The rotor of a torque-measuring head turns at up to 60 rpm round a free needle shaft that passes through its middle. This part is the rotor's core. Datum: lower face of the lower bearing, z up.

- Two ball bearings, 6 × 13 × 5 mm, at z 0 to 5 and 15 to 20. Their inner rings are pressed on, with a loose 10 mm spacer between.
- Below: a crank with a 5 mm bore from z −6.5 to −1.5, held by an M2 set screw at mid-height.
- Above: a disc 2 mm thick with an 8 mm bore, underside at z 25, held by two M2 pan-head screws on a 6 mm radius; heads 4 mm across.
- Needle shaft, 1.98 mm: must never touch.
- Worst torque 70 N mm; thrust under 1 N.
- 1,500 a year.

All the seats must share one axis, so the shaft is turned from 303 stainless and the seats are ground. The diameters rise from the lower end, so both bearings go on from below, up to an 8 mm shoulder at z 20.

The bearing seat is 6.004 mm: a light press that hardly swells the small rings. The nose for the crank is 4.98 mm and slides into its bore.

A 3 mm bore leaves 0.5 mm all round the needle and 1 mm of wall in the nose. There, 70 N mm makes only about 3 MPa of shear.

At the top a flange 17 mm across and 3 mm thick carries the disc. Its two M2 threads keep 1.5 mm of metal outside them. The spigot through the disc is 7.8 mm, so the screw heads just clear it. In all the shaft is 33.5 mm long.

CAD program (CadQuery, mm):

```python
"""Hollow shaft. Z = 0 here lies 4 mm below the brief's datum, the lower face of the lower bearing."""

import cadquery as cq

SLIP = 0.02
BEARING_BORE = 6
BEARING_W = 5
BEARING_ZS = (4, 19)
BEARING_JOURNAL = BEARING_BORE + 0.004
QUILL_BORE, QUILL_END, QUILL_NECK, FLANGE_D, FLANGE_T, DISC_SCREWS = 3, 5, 8, 17, 3, [(0, -6), (0, 6)]
DISC_Z = 29
DISC_T = 2
JEWEL_Z = -10
JEWEL_H = 2.5
JEWEL_FLOOR = 1
JEWEL_CRANK = (JEWEL_Z - JEWEL_H - JEWEL_FLOOR, JEWEL_Z, -2.5, 2.5)  # faces of the two arms, from below
HOUSING_TOP, DISC_TOP = BEARING_ZS[1] + BEARING_W, DISC_Z + DISC_T


def turned(*outline):
    """Revolves an outline of (diameter, z) points about the Z axis."""
    points = [(d / 2, z) for d, z in outline]
    return cq.Workplane("XZ").polyline(points).close().revolve(360, (0, 0), (0, 1))


end, shoulder, flange, seat = JEWEL_CRANK[2], JEWEL_CRANK[3], DISC_Z - FLANGE_T, BEARING_JOURNAL
shaft = (
    turned((0, end), (QUILL_END - 0.6, end), (QUILL_END - SLIP, end + 0.3), (QUILL_END - SLIP, shoulder), (seat - 0.6, shoulder), (seat, shoulder + 0.5),
           (seat, HOUSING_TOP), (QUILL_NECK, HOUSING_TOP), (QUILL_NECK, flange), (FLANGE_D, flange), (FLANGE_D, DISC_Z),
           (QUILL_NECK - 0.2, DISC_Z), (QUILL_NECK - 0.2, DISC_TOP), (0, DISC_TOP))
    .faces(">Z").workplane(origin=(0, 0, 0))
    .hole(QUILL_BORE)
    .pushPoints(DISC_SCREWS)
    .hole(2)
)

result = shaft
```
